A lever of a hand riveter turns on this pin, 53 degrees each stroke. Distances run from the seat under its head.
- Fork: two aluminium cheeks with 6 mm holes, from 0 to 6.3 mm and from 23.7 to 30 mm. The head lies in a round pocket of 10.8 mm.
- Lever: a steel tube centred between the cheeks, 16 mm wide, with a 6.1 mm eye in each of its 3 mm walls.
- Far end: an M5 washer, 1 mm thick with a 5.3 mm bore, and an M5 lock nut up to 6.2 mm high. Tightening it must not pinch the lever.
- Load: up to 6.8 kN across the pin, shared by both walls.
- It must come out with a common hexagon key. Dry workshop, a little oil.
- Each tool has two, so 20,000 a year.

Bending decides the diameter. Each tube wall puts 3.4 kN on the pin, about 3.7 mm from where the cheek holds it: 12.6 Nm on a 6 mm shank, or about 590 MPa. A 5 mm shank would see over 1000 MPa. Shear is mild, 6800 / (2 x 28) = 121 MPa. So I take 42CrMo4, cold headed, thread rolled, hardened, ground on the shank and blackened.

The shank is 5.97 mm and keeps its full diameter right up to the head, so the soft cheek bears over its whole thickness. It is 30 mm long, the distance between the seats. The washer comes up against its end, and the nut can't draw the cheeks together.

The M5 tail is 8.5 mm long and shows at least 1.3 mm beyond the nut. The head, 10 mm across and 4.5 mm high, fits the pocket and takes a 5 mm key.

The part in FreeCAD (millimetres):

```python
"""Pivot screw, head up. The seat under its head is at z = 0, and the brief's distances run down from there, toward -z."""

import math

import FreeCAD as App
import Part
from FreeCAD import Vector

SCREW_HEAD, SCREW_KEY = (10, 4.5), 5
SHANK_D = 5.97
SOCKET_DEPTH = 2.5
SCREW_THREAD = 5
SCREW_THREAD_L = 8.5
PIVOT_GRIP = 30  # between the seats of head and washer


def turned(profile):
    """A solid of revolution about z from (radius, z) corners."""
    points = [Vector(r, 0, z) for r, z in profile]
    face = Part.Face(Part.makePolygon(points + points[:1]))
    return face.revolve(Vector(0, 0, 0), Vector(0, 0, 1), 360)


def hexagon(af, length):
    r = af / 2 / math.cos(math.pi / 6)
    points = [Vector(r * math.cos(i * math.pi / 3), r * math.sin(i * math.pi / 3), 0) for i in range(6)]
    return Part.Face(Part.makePolygon(points + points[:1])).extrude(Vector(0, 0, length))


grip = PIVOT_GRIP

(head, height), r, end = SCREW_HEAD, SCREW_THREAD / 2, -grip - SCREW_THREAD_L

result = turned([
    (0, end),
    (r - 0.5, end),
    (r, end + 0.5),
    (r, -grip),
    (SHANK_D / 2, -grip),
    (SHANK_D / 2, 0),
    (head / 2, 0),
    (head / 2, height - 0.5),
    (head / 2 - 0.5, height),
    (0, height),
]).cut(hexagon(SCREW_KEY, SOCKET_DEPTH).translated(Vector(0, 0, height - SOCKET_DEPTH)))

Part.show(result)
```
